This is the jaw for guide number 3 of a three-jaw scroll chuck that holds pipe and flanges for welding. Heights are from the chuck's face.

- Guide: slot 22 mm wide, with a tongue on each side from -4 to +4 that leaves 15 mm between them.
- Scroll: ribs 6 mm wide at 12.7 mm pitch, tops at -10.1, grooves down to -15.5. With the jaw's tip 87 mm from the axis, a rib's centre lies at 137.4 mm on this guide's line. Other rib radii in use run from about 125 to 190 mm.
- The tip travels from 2.4 to 155 mm off the axis, and all three jaws must close that far.
- Worst load: upright work puts about 410 N m of tipping on one jaw.
- Spatter, grit, daily use.
- 300 a year.

The scroll reaches this guide at its own point of the spiral. So the first tooth starts 15.5 mm behind the tip, and the jaw fits only guide 3. There are thirteen teeth in all, each 6.4 mm thick. Their flanks are curved at 125 and 190 mm, so they pass along the whole spiral without binding.

Square tips of this width would meet 6.3 mm from the axis. Rounding them by 10 mm lets all three close to 2.4 mm.

The jaw is 184 mm long, with steps 82, 47 and 16 mm high for different work. At the foot of the tall step, 34 mm long and with its tip corners rounded away, the load gives 410 N m / 3,440 mm3 = 119 MPa. Grooves 8.1 mm high take the tongues.

It is milled from 42CrMo4, hardened against grit, then ground on grooves, sides and gripping faces.

CAD program (CadQuery, mm):

```python
"""Third jaw."""

from math import pi, sqrt
import cadquery as cq

SLOT_W = 22
TONGUE_W, TONGUE_TOP, TONGUE_BOTTOM = 15, 4, -4
JAW_R, JAW_NOSE, JAW_BEVEL, JAW_PLAY = 87, 10, 7, 0.1
JAW_STEPS = [(34, 82), (110, 47), (184, 16)]  # length from the tip, height
JAW_TOOTH, JAW_ROOT, JAW_FILLET = -15, -9.6, 3.5
SCROLL_PITCH = 12.7
RIB_W = 6
RIB_START = 130
RIB_PLAY = 0.3
TOOTH_CONVEX, TOOTH_CONCAVE = 125, 190  # flank radii that suit the whole spiral

RIB_OFFSET = SCROLL_PITCH / 2 / pi  # the spiral's centre of curvature lies this far beside a jaw
JAW_W, JAW_L = SLOT_W - JAW_PLAY, JAW_STEPS[-1][0]
JAW_WAIST, JAW_GROOVE = TONGUE_W - 1, (TONGUE_BOTTOM - JAW_PLAY / 2, TONGUE_TOP + JAW_PLAY / 2)


def rib_radius(angle):
    """Where the middle of the spiral's first turn crosses a ray."""
    return RIB_START + SCROLL_PITCH * (angle - 30) / 360


def jaw_teeth(number):
    """The inner and outer flank of each tooth, from the jaw's tip; each jaw's first tooth lies a third of a pitch further back."""
    ribs = [rib_radius(120 * number) + n * SCROLL_PITCH - JAW_R for n in range(-4, 12)]
    flank = (RIB_W + RIB_PLAY) / 2
    return [(x + flank, x + SCROLL_PITCH - flank) for x in ribs if JAW_NOSE / 2 < x + flank and x + SCROLL_PITCH - flank < JAW_L - 1]


def flank_point(x, radius, y):
    return x - radius + sqrt(radius ** 2 - (y - RIB_OFFSET) ** 2), y


def jaw_side(bottom):
    """A jaw's stepped side view, wider than the jaw."""
    (tall, top), (middle, step), (length, tail) = JAW_STEPS
    corners = [(middle, tail), (tall, step)]
    return (
        cq.Workplane("XZ")
        .polyline([(0, bottom), (length, bottom), (length, tail), corners[0], (middle, step), corners[1], (tall, top),
                   (JAW_BEVEL, top), (0, top - JAW_BEVEL)])
        .close()
        .extrude(JAW_W, both=True)
        .edges("|Y")
        .filter(lambda e: any(abs(e.Center().x - x) < 0.01 and abs(e.Center().z - z) < 0.01 for x, z in corners))
        .fillet(JAW_FILLET)
    )


def jaw_plan():
    """A jaw's plan with its rounded nose, taller than the jaw."""
    return (
        cq.Workplane("XY")
        .box(JAW_L, JAW_W, 2 * JAW_L, centered=(False, True, True))
        .edges("|Z and <X")
        .fillet(JAW_NOSE)
    )


number = 2

half = JAW_W / 2

teeth = cq.Workplane("XY", origin=(0, 0, JAW_TOOTH))
for inner, outer in jaw_teeth(number):
    concave = [flank_point(inner, TOOTH_CONCAVE, y) for y in (-half, 0, half)]
    convex = [flank_point(outer, TOOTH_CONVEX, y) for y in (-half, 0, half)]
    teeth = (
        teeth.moveTo(*concave[0])
        .threePointArc(concave[1], concave[2])
        .lineTo(*convex[2])
        .threePointArc(convex[1], convex[0])
        .close()
    )
teeth = teeth.extrude(JAW_ROOT - JAW_TOOTH)

grooves = (
    cq.Workplane("XY", origin=(0, 0, sum(JAW_GROOVE) / 2))
    .pushPoints([(JAW_L / 2, y) for y in (-half, half)])
    .box(JAW_L, JAW_W - JAW_WAIST, JAW_GROOVE[1] - JAW_GROOVE[0])
)

result = jaw_side(JAW_ROOT).union(teeth).intersect(jaw_plan()).cut(grooves)
```
